Rain must not reach the switches under a mower's keypad, yet the owner has to read the display and feel the keys. The part covers a flat plastic deck of 100 x 102 mm with 12 mm corners, measured at its foot; draft takes 0.45 mm off each side by the top, which leaves 99.1 x 101.1 mm; a frame above leaves 94 x 96 mm of it open. From the deck's middle, the display's window is 31 x 56 mm at x -4. Seventeen holes of 10 mm hold 9 mm rubber plungers: at x -19, -6 and 7 with y ±38; at x 26, y -35; and at x 22 and 35 with y -19, -5, 9, 23 and 37. A plunger may stand up to 0.4 mm above the deck and must move about 0.5 mm under a fingertip. IPX4, 40,000 a year.

A single clear sheet without any opening seals display and keys together, so I bond it to the whole deck. Polycarbonate film is clear, tough and can be formed hot; the outline is die-cut afterwards.

The film is 0.254 mm thick, thin enough to give under a finger. Flat film would have to stretch over each hole, so every key is a shallow dome, 0.4 mm high with a radius of 34 mm. That makes it 2 x √(2 x 34 x 0.4 - 0.4²) = 10.4 mm across, just wider than the 10 mm hole, and the plunger fills it from below. The force to press a key is still to be tested.

Keys stand 13 mm apart at the closest, which leaves 2.6 mm of bonded film between domes. The outline is 98 x 100 mm: 0.55 mm inside the edge of the deck's top, and 2 mm under the frame all round.

The part in CadQuery (millimetres):

```python
"""Keypad foil. Clear over the display, embossed to shallow domes that give under a finger, and bonded all over to the deck, which it seals.

The deck's middle lies at x -53, y 0, and its top at z 245.2."""

import cadquery as cq

SIDES = (-1, 1)
KEY_DECK_X, KEY_DECK, KEY_DECK_R, KEY_DECK_Z = -53, (100, 102), 12, 245.2
FOIL_IN = 1
FOIL_T, EMBOSS, KEY_DOME_R = 0.254, 0.4, 34  # overlay film of 0.01 inch, and height and radius of the keys' domes
KEY_D = 10
KEYS = [*((x, s * 38) for s in SIDES for x in (-72, -59, -46)), (-27, -35), *((x, y) for x in (-31, -18) for y in range(-19, 38, 14))]


def domes(by=0.0):
    """The keys' domes above the deck, grown by so much."""
    ball = cq.Workplane("XY", origin=(0, 0, EMBOSS - KEY_DOME_R)).sphere(KEY_DOME_R + by)
    dome = ball.intersect(cq.Workplane("XY").circle(KEY_D / 2 + 1).extrude(3)).solids().val()
    return (
        cq.Workplane("XY", origin=(0, 0, KEY_DECK_Z))
        .pushPoints(KEYS)
        .eachpoint(lambda loc: dome.moved(loc), useLocalCoordinates=True)
    )


foil = (
    cq.Workplane("XY", origin=(KEY_DECK_X, 0, KEY_DECK_Z))
    .rect(KEY_DECK[0] - 2 * FOIL_IN, KEY_DECK[1] - 2 * FOIL_IN)
    .extrude(FOIL_T)
    .edges("|Z")
    .fillet(KEY_DECK_R - FOIL_IN)
    .union(domes(FOIL_T))
    .cut(domes())
)

result = foil
```
